Two of these shafts stand side by side in a robot's wrist, linked by an idler gear. Each joins a bevel gear at one end to that idler at the other. Distances are in mm from the bevel pair's apex.

- Bevel gear: 14 bore, 5 mm keyway, its back at 31.5, then a 0.5 shim
- Two ball bearings 15 × 35 × 11, at 32 to 43 and 73 to 84; inner rings 22 mm outside at their faces
- Idler: module 1.5, 36 teeth, 20°, at 86 to 98, its axis 54 mm away
- 26 N m at peak, 11 continuous; about 2,500 rpm; grease
- Gear teeth can't be ground in our shop
- 600 a year

Tooth pressure chooses the steel. At 26 N m the tooth force is 963 N on a 12 mm face, and the flanks see about 820 MPa. That calls for a case-hardened surface, so the shaft is 16MnCr5. At 7 m/s the teeth can stay as hobbed and hardened; only the seats are ground.

The 54 mm distance at module 1.5 gives 36 teeth, equal to the idler. I make gear and shaft one piece, because a second key on a 15 mm shaft would weaken it.

A 20 mm step, 2 mm long, bears on the near bearing's inner ring and keeps the teeth clear of the outer one. The bevel gear's seat is 14 mm, so both bearings pass over it from that end. Its keyseat is 1.9 mm deep. At the peak its side carries about 220 MPa if the gear's press fit takes no share, which the hardened steel stands.

CAD program (CadQuery, mm):

```python
"""Gear shaft."""

import math
import cadquery as cq

LEAD = 0.5
LIGHT = 0.01
KEYS = {14: (5, 1.9, 1.1)}  # DIN 6885-3 by shaft: width, depth in the shaft, height above it
BACKLASH = 0.04

START = 15
MITRE_BORE, MITRE_BACK = 14, 32  # back: the shoulder that the mitre gear stands against
KEY_Z, KEY_LENGTH = 23.5, 14
MODULE, COUNT, Z0, Z1 = 1.5, 36, 86, 98  # side gear


def polar(radius, angle):
    return radius * math.cos(math.radians(angle)), radius * math.sin(math.radians(angle))


def half_tooth(module, count, radius):
    """Half the angle that a 20 degree involute tooth takes at this radius."""
    involute = lambda a: math.tan(a) - a
    base = module * count / 2 * math.cos(math.radians(20))
    return math.degrees((math.pi / 2 - BACKLASH) / count + involute(math.radians(20)) - involute(math.acos(min(base / radius, 1))))


def tooth_gaps(m, n, z0, z1):
    """What the hob takes from a blank; a tooth stands on +x."""
    radii = [m * (n / 2 + k) for k in (-1.25, 0, 1.1)]
    flank = lambda k, way: [polar(r, 360 * k / n + way * half_tooth(m, n, r)) for r in radii]
    gaps = cq.Workplane("XY", origin=(0, 0, z0)).circle(radii[-1] + m).moveTo(*flank(0, -1)[0])
    for k in range(n):
        rising, falling = flank(k, -1), flank(k, 1)[::-1]
        if k:
            gaps = gaps.lineTo(*rising[0])
        gaps = gaps.threePointArc(*rising[1:]).lineTo(*falling[0]).threePointArc(*falling[1:])
    return gaps.close().extrude(z1 - z0)


# half section (r, z) with a lead on each step
seat_r = (MITRE_BORE + LIGHT) / 2
shaft_r = (15 + LIGHT) / 2
collar_r = 20 / 2
tip_r = MODULE * (COUNT + 2) / 2
seat_lead = min(LEAD, (shaft_r - seat_r) / 3)

result = (
    cq.Workplane("XZ")
    .polyline([
        (0, START),
        (seat_r - LEAD, START),
        (seat_r, START + LEAD),
        (seat_r, MITRE_BACK),
        (shaft_r - seat_lead, MITRE_BACK),
        (shaft_r, MITRE_BACK + seat_lead),
        (shaft_r, 84),
        (collar_r - LEAD, 84),
        (collar_r, 84 + LEAD),
        (collar_r, Z0),
        (tip_r - LEAD, Z0),
        (tip_r, Z0 + LEAD),
        (tip_r, Z1 - LEAD),
        (tip_r - LEAD, Z1),
        (0, Z1),
    ])
    .close()
    .revolve(360, (0, 0), (0, 1))
)

result = result.cut(tooth_gaps(MODULE, COUNT, Z0, Z1))

# keyseat
width, depth, _ = KEYS[MITRE_BORE]
keyseat = (
    cq.Workplane("YZ", origin=(MITRE_BORE / 2 - depth, 0, KEY_Z))
    .slot2D(KEY_LENGTH, width, 90)
    .extrude(depth + 1)
)
result = result.cut(keyseat)
```
